- Left half of an oil-filled gearbox for a planting machine. It holds the left bearings of five shafts.
- Datum: joint plane and main axis; (forward, up) in mm.
- 6204 bearings at (0, 0) and take-off (71.5, 131.6). 6203 at countershaft (94, 34.2), input (174, 34.2) and primary (228, 34.2). Inner bearing faces lie 66 from the joint.
- Main and take-off shafts pass out through seals 20 × 35 × 7, the countershaft through one 17 × 30 × 7. Caps 30 × 4 shut the input and primary bores.
- 12 mm sliding rails at (−64, 0), (7.5, 131.6) and (174, 98.2); the first two carry O-rings, the third needs a rod seal 18 × 4. Fixed 12 mm idler pin at (155.2, 2.3).
- Largest gear: 81 radius on the main axis.
- Outer face, 90 from the joint: axle flange with three M8 on a 65 circle; pivots M8 at (120, −24), M6 at (150, 86); M10 oil ports for the return at (−28, 62) and for a drain.
- Gear force up to 1.5 kN. Mud outside. 300 a year.

Five bearing seats, three rail guides and an oil-tight wall belong in one piece. At 300 a year a die would not pay, so the half is sand cast in A356 and machined where it mates.

The hollow follows the gears. Its radius of 87 mm round the main axis leaves over 5 mm beside the largest gear. Walls are 7 mm with 1.5° of draft, and the joint flange is 10 mm thick.

Bosses rise to one common plane, 90 mm from the joint, so a single facing cut serves every outer neighbour. The rail bosses also reach inwards to 60 mm, which guides each rail over more than 25 mm.

The two O-ring rails get a lead-in 2 mm long at 20°, so that the ring is not cut as it enters. The third rail has a pocket for its rod seal.

Eight M6 threads close the joint, and two 6 mm dowels line up the bearing bores with the other half.

The drain port sits low, at (0, −74). Its lower edge lies 8 mm above the bottom of the hollow, and less than 0.05 litre of oil stays in. At (40, −45), opposite the other half's suction port, that edge would lie 37 mm above the bottom, and about half a litre would stay.

The part in CadQuery (millimetres):

```python
"""Gearbox left half.

The functions draw it with Y up; the last step mirrors it. The finished part has X forward, Y down and Z outward from the joint plane.
"""

import math
import cadquery as cq

O = cq.Vector(0, 0)


def polar(r, angle):
    return cq.Vector(r * math.cos(math.radians(angle)), r * math.sin(math.radians(angle)))


def bearing_of(v):
    return math.degrees(math.atan2(v.y, v.x))


def apex(a, ra, b, rb, hand=1):
    """The point ra from a and rb from b, to the left of the line from a to b, or to its right if hand is -1."""
    d = (b - a).Length
    return a + polar(ra, bearing_of(b - a) + hand * math.degrees(math.acos((ra * ra + d * d - rb * rb) / (2 * ra * d))))


K7 = 0.01  # off the seat of a bearing's outer ring
MODULE = 2
FINAL_MODULE = 2.5
PINION = 17
LOW_GEAR = 63
REVERSE_GEAR = 49
REVERSE_IDLER = 20
SPACING_GEARS = 25, 75  # plants 424 apart; the pairs 32:68, 28:72, 22:78 and 19:81 give 300, 363, 501 and 602
COUNTER = polar(FINAL_MODULE * (PINION + LOW_GEAR) / 2, 20)
INPUT = COUNTER + polar(MODULE * (PINION + LOW_GEAR) / 2, 0)
PRIMARY_GEARS = (18, 36)
PRIMARY = INPUT + polar(MODULE * sum(PRIMARY_GEARS) / 2, 0)
TAKE_OFF = COUNTER + polar(MODULE * sum(SPACING_GEARS) / 2, 103)  # 110 pitches of chain to the cup shaft, with 9 of slack for the jockey
IDLER_AT = apex(COUNTER, MODULE * (REVERSE_GEAR + REVERSE_IDLER) / 2, INPUT, MODULE * (PINION + REVERSE_IDLER) / 2, -1)
FORK = 64
FORK_RAIL = 12
STEER_RAIL, CLUTCH_RAIL, SHIFT_RAIL = cq.Vector(-FORK, 0), TAKE_OFF + cq.Vector(-FORK, 0), INPUT + cq.Vector(0, FORK)
CASE_ROOM = [(O, 87), (INPUT, 54), (PRIMARY, 28), (SHIFT_RAIL, 22), (TAKE_OFF, 37), (CLUTCH_RAIL, 22)]
CASE_WALL, CASE_FLANGE, CASE_FLOOR, CASE_FACE, CASE_DRAFT, RAIL_BOSS = 7, 10, 66, 90, 1.5, 60
CASE_BOLTS = [CASE_ROOM[k][0] + polar(CASE_ROOM[k][1] + 13, a) for k, a in ((2, 0), (1, -65), (0, -68), (0, -125), (0, 178), (5, 150), (4, 85), (3, 55))]
CASE_DOWELS = [polar(100, -155), PRIMARY + polar(41, -40)]
AXLE_BOLTS = [polar(32.5, a) for a in (0, 120, 240)]
FILLER_PORT, DRAIN_PORT = cq.Vector(-28, 62), cq.Vector(0, -74)  # return and a lower drain on the left; oil to 10 under the half shafts, liquid gasket between the halves
RING_LEAD, RING_LEAD_ANGLE = 2, 20  # the lead-in by which each rail's O-ring enters its bore, to ISO 3601-2
ROD_SEAL_D, ROD_SEAL_W = 18, 4  # the rod seal in this half
INTERLOCK = cq.Vector(150, 86)
BRAKE_PIVOT = cq.Vector(120, -24)

# Centre and diameter of each boss on the outside
CASE_BOSSES = [
    (O, 82), (COUNTER, 52), (INPUT, 52), (PRIMARY, 50), (TAKE_OFF, 59),
    (STEER_RAIL, 24), (SHIFT_RAIL, 24), (DRAIN_PORT, 22), (FILLER_PORT, 22),
    (CLUTCH_RAIL, 24), (IDLER_AT, 32), (BRAKE_PIVOT, 24), (INTERLOCK, 18),
]
# Centre, bearing diameter and width, seal diameter
CASE_SEATS = [(O, 47, 14, 35), (COUNTER, 40, 12, 30), (INPUT, 40, 12, 30), (PRIMARY, 40, 12, 30), (TAKE_OFF, 47, 14, 35)]
CASE_RAILS = [STEER_RAIL, SHIFT_RAIL, CLUTCH_RAIL]
RINGED_RAILS = [STEER_RAIL, CLUTCH_RAIL]  # the rails that an O-ring seals


def run_normals(wheels):
    """The outward direction of each straight run, anticlockwise round (centre, radius)."""
    return [bearing_of(b - a) - math.degrees(math.acos((ra - rb) / (b - a).Length)) for (a, ra), (b, rb) in zip(wheels, wheels[1:] + wheels[:1])]


def hull(*discs, grow=0):
    """The outline round discs (centre, radius), listed anticlockwise."""
    wheels = [(c, r + grow) for c, r in discs]
    normals = run_normals(wheels)
    outline = cq.Workplane("XY")
    for k, (a, r) in enumerate(wheels):
        start, end = normals[k - 1], normals[k]
        swing = (end - start) % 360
        p = a + polar(r, start)
        outline = outline.lineTo(p.x, p.y) if k else outline.moveTo(p.x, p.y)
        outline = outline.threePointArc(a + polar(r, start + swing / 2), a + polar(r, end))
    return outline.close()


def dome(outline, high, draft, edge):
    """A drafted body with a rounded top edge."""
    return outline.extrude(high, taper=draft).faces(">Z").edges().fillet(edge)


def pins(d, places, z, high):
    """Round bars of one diameter, from z."""
    return cq.Workplane("XY", origin=(0, 0, z)).pushPoints(places).circle(d / 2).extrude(high)


def case_hollow():
    """The room inside a gearbox half, round the bosses of the forks' rails."""
    hollow = dome(hull(*CASE_ROOM), CASE_FLOOR + 1, CASE_DRAFT, 4)
    root = CASE_FLOOR + 2
    high = root - RAIL_BOSS
    for at in CASE_RAILS:
        hollow = hollow.cut(cq.Solid.makeCone(12, 12 - high * math.tan(math.radians(2)), high, cq.Vector(at.x, at.y, root), cq.Vector(0, 0, -1)))
    return hollow


def case_casting():
    """A gearbox half as cast, open at z = 0."""
    casting = dome(hull(*CASE_ROOM, grow=CASE_WALL), CASE_FLOOR + 1 + CASE_WALL, CASE_DRAFT, 9)
    casting = casting.union(hull(*CASE_ROOM, grow=21).extrude(CASE_FLANGE, taper=CASE_DRAFT))
    for at, d in CASE_BOSSES:
        boss = cq.Workplane("XY", origin=(at.x, at.y, CASE_FLOOR + 2)).circle((d + 1.5) / 2).extrude(CASE_FACE - CASE_FLOOR - 2, taper=2)
        casting = casting.union(boss)
    return casting.cut(case_hollow())


def case_half():
    mouth = FORK_RAIL / 2 + RING_LEAD * math.tan(math.radians(RING_LEAD_ANGLE))
    half = case_casting()
    for at, outside, width, seal in CASE_SEATS:
        half = half.cut(pins(outside - K7, [at], CASE_FLOOR, width))
        half = half.cut(pins(seal, [at], 0, CASE_FACE))
    for d, places in ((FORK_RAIL, CASE_RAILS + [IDLER_AT]), (6, CASE_BOLTS), (6, CASE_DOWELS), (10, [DRAIN_PORT, FILLER_PORT])):
        half = half.cut(pins(d, places, 0, CASE_FACE))
    for p in RINGED_RAILS:
        half = half.cut(cq.Solid.makeCone(mouth, FORK_RAIL / 2, RING_LEAD, cq.Vector(p.x, p.y, RAIL_BOSS)))
    for d, places in ((8, AXLE_BOLTS + [BRAKE_PIVOT]), (6, [INTERLOCK])):
        half = half.cut(pins(d, places, CASE_FACE, -19))
    return half.cut(pins(ROD_SEAL_D, [SHIFT_RAIL], RAIL_BOSS, ROD_SEAL_W + 0.2))


result = case_half().mirror("XZ")
```
